Each suction arm of the loading table is an upright rectangular tube, 100 × 80 mm, with a 4 mm wall and 8 mm outside corners. Its top end needs closing. One 8 mm vacuum tube must still come out there, on its way to the highest cup, and it moves a little each time the cups advance, so it must not rub on steel.

Inside the arm, a 28 mm bush crosses from side to side. Its axis is 42 mm below the top and 25 mm in front of the arm's middle, measured along the 100 mm side. The vacuum tube comes up along the back wall. There is no load worth counting. The arm is painted after welding. Eight per machine, so 800 a year.

A 3 mm plate of S235 closes the tube. It measures 96 × 76 mm, 2 mm inside the arm's faces all round, so the weld sits on half of the 4 mm wall. Its 6 mm corners follow the tube's 8 mm ones.

The hole for the vacuum tube is 22 mm, which leaves room for a rubber grommet round the 8 mm tube. It lies on the centre line, 25 mm behind the middle. There the tube rises past the bush, whose nearest side is 11 mm in front of the middle, without bending round it.

Outline and hole come from one laser cut, and the flat plate needs no other work before welding.

The part in OpenSCAD (millimetres):

```openscad
// Arm cap.

$fn = 96;

eps = 1;

CAP_T = 3;
TUBE_WAY_D = 22;
ARM = [100, 80];
ARM_X = 20;
ARM_HOSE_X = -5;
CORNER_R = 6;
EDGE_GAP = 2;

module outline() {
    offset(r = CORNER_R)
        offset(delta = -CORNER_R)
            square([ARM[0] - 2 * EDGE_GAP, ARM[1] - 2 * EDGE_GAP], center = true);
}

difference() {
    linear_extrude(height = CAP_T)
        outline();

    translate([ARM_HOSE_X - ARM_X, 0, -eps])
        cylinder(d = TUBE_WAY_D, h = CAP_T + 2 * eps);
}
```
